We need 3,000 a year of the central body of a 104 kg tracked garden robot, open at the top, which stands outdoors and is hosed down. With x from the robot's rear, y from its middle and z from the ground, its sides at y ±143 each take a drive (60 mm spigot at x 512, z 114; four M6 screws at radius 38; 80 N m peak), 14 mm track-frame spigots that are welded in at (268, 90), (268, 158), (398, 106) and (398, 158), M5 shelf screws at (330, 193) and (540, 193), M4 screws at z 262, x 81, 101, 415, 485 (a lifting bracket, 400 N) and at z 255, x 180, 300, 535 (a panel), and an 8 mm grommet at (137, 254). Cross walls are welded in at x 58, 246 and 571, a 4 mm strip is welded upright on each side's upper edge at z 294 from x 116 to 540, cables cross the sides above z 282 between x 410 and 490, and a charging coil hangs under z 66 on M4 screws at x 305 and 465, y ±70, its 13.5 mm cable gland at x 385.

Both sides and the floor carry something, so one folded channel suits better than a frame with plates. It is 4 mm S235, laser-cut flat with all its holes, bent twice to an inside radius of 4 mm, and powder-coated against the wet after welding.

The thickness suits the screws. At 80 N m each of the four M6 screws at radius 38 takes 80 / (4 × 0.038) = 526 N, which presses on the wall with only 22 MPa. The 4 mm also gives the M4 screws more than five turns of thread, so brackets, panel and coil need no nuts inside.

The drive bores are 60.4 mm and the spacer holes 14.2 mm, so the spigots enter after folding. From x 116 to 540 the upper edges lie at z 294, and they dip to 282 between x 410 and 490 for the cables. Three 8 mm drains in the floor, at x 76, 270 and 556, empty the spaces on both sides of the middle wall.

The part in FreeCAD (millimetres):

```python
"""Hull."""

from math import cos, radians, sin, tan
import FreeCAD as App
import Part
from FreeCAD import Vector

CLEAR = {3: 3.4, 4: 4.5, 5: 5.5, 6: 6.6, 8: 9}  # clearance holes
AXLE_Z = 114
LUG_PITCH = 60
STRAIGHT_PITCHES = 6
IDLER_X = 152
SPROCKET_X = IDLER_X + STRAIGHT_PITCHES * LUG_PITCH
HULL_Y, HULL_T, HULL_Z = 143, 4, 66  # half width, plate, belly
HULL_REAR, HULL_NOSE = 58, 575


def side_plane(y):
    """Sketch plane with x and z as its axes; it extrudes toward -Y."""
    return App.Placement(Vector(0, y, 0), App.Rotation(Vector(1, 0, 0), 90))


def end_plane(x):
    """Sketch plane with y and z as its axes; it extrudes toward +X."""
    return App.Placement(Vector(x, 0, 0), App.Rotation(Vector(1, 1, 1), 120))


def pairs(places):
    """Each (x, y) with its twin on the other side."""
    return [(x, s * y) for x, y in places for s in (1, -1)]


def circle_of(radius, count, start=0):
    return [(radius * cos(radians(start + k * 360 / count)), radius * sin(radians(start + k * 360 / count))) for k in range(count)]


def ring(corners):
    """The edges of a closed outline through (u, v, radius) corners."""
    spots = [Vector(p[0], p[1], 0) for p in corners]
    turns = []
    for k, (p, here) in enumerate(zip(corners, spots)):
        if len(p) < 3 or not p[2]:
            turns.append((here, None, here))
            continue
        a = (spots[k - 1] - here).normalize()
        b = (spots[(k + 1) % len(spots)] - here).normalize()
        half = a.getAngle(b) / 2
        middle = here + (a + b).normalize() * (p[2] * (1 / sin(half) - 1))
        turns.append((here + a * (p[2] / tan(half)), middle, here + b * (p[2] / tan(half))))
    edges = []
    for (start, middle, end), after in zip(turns, [*turns[1:], turns[0]]):
        if middle is not None:
            edges.append(Part.Arc(start, middle, end).toShape())
        if (after[0] - end).Length > 1e-4:
            edges.append(Part.LineSegment(end, after[0]).toShape())
    return edges


def prism(corners, plane, depth):
    """An outline extruded from a plane."""
    solid = Part.Face(Part.Wire(ring(corners))).extrude(Vector(0, 0, depth))
    solid.Placement = plane
    return solid


Y = Vector(0, 1, 0)
Z = Vector(0, 0, 1)


def rod(d, start, way, length):
    """A cylinder from a point along a direction."""
    return Part.makeCylinder(d / 2, length, Vector(*start), way)


BRACKET_SCREW_Z = 262
SIDE_SCREWS = [(180, 255), (300, 255), (535, 255)]
WHIP, WHIP_LEAD_Z = (137, -158), 254
RAIL_BOLTS = [(268, 90), (268, 158), (398, 106), (398, 158)]
SPACER_SPIGOTS = (14, 12)
HOUSING_BOLT_R = 38
HOUSING_SPIGOT = 60
COAMING_Z = 294
HULL_SIDE = [(HULL_REAR, 50), (HULL_NOSE, 50), (HULL_NOSE, 95), (598, 125, 8), (598, 205, 8), (584, 230), (540, 279), (540, COAMING_Z),
             (490, COAMING_Z), (490, 282, 5), (410, 282, 5), (410, COAMING_Z), (116, COAMING_Z), (116, 288, 3), (HULL_REAR, 288)]  # cables pass through the notch
SHELF_SCREWS = [(330, 193), (540, 193)]
BRACKET_SCREWS = [(x, BRACKET_SCREW_Z) for x in (81, 101, 415, 485)]
COIL_X, COIL_SCREWS, DRAINS = 385, pairs([(305, 70), (465, 70)]), (76, 270, 556)
LEAD_GROMMET_D = 8


def across(d, places, half=200):
    """Holes through both side walls."""
    return [rod(d, (x, -half, z), Y, 2 * half) for x, z in places]


# folded sheet; the inside radius of its bends is its thickness
inner_y, inner_z = HULL_Y - HULL_T, HULL_Z + HULL_T
channel = [(-HULL_Y, 330), (-HULL_Y, HULL_Z, 2 * HULL_T), (HULL_Y, HULL_Z, 2 * HULL_T), (HULL_Y, 330),
           (inner_y, 330), (inner_y, inner_z, HULL_T), (-inner_y, inner_z, HULL_T), (-inner_y, 330)]
hull = prism(channel, end_plane(HULL_REAR), 545)
hull = hull.common(prism(HULL_SIDE, side_plane(150), 300))
hull = hull.cut([
    *across(HOUSING_SPIGOT + 0.4, [(SPROCKET_X, AXLE_Z)]),
    *across(CLEAR[6], [(SPROCKET_X + u, AXLE_Z + v) for u, v in circle_of(HOUSING_BOLT_R, 4, 45)]),
    *across(SPACER_SPIGOTS[0] + 0.2, RAIL_BOLTS), *across(CLEAR[5], SHELF_SCREWS), *across(4, BRACKET_SCREWS),
    *across(4, SIDE_SCREWS), *across(LEAD_GROMMET_D, [(WHIP[0], WHIP_LEAD_Z)])])
hull = hull.cut([
    *[rod(4, (x, y, HULL_Z), Z, HULL_T) for x, y in COIL_SCREWS],
    rod(14, (COIL_X, 0, HULL_Z), Z, HULL_T),
    *[rod(8, (x, 0, HULL_Z), Z, HULL_T) for x in DRAINS]])

result = hull
Part.show(result)
```
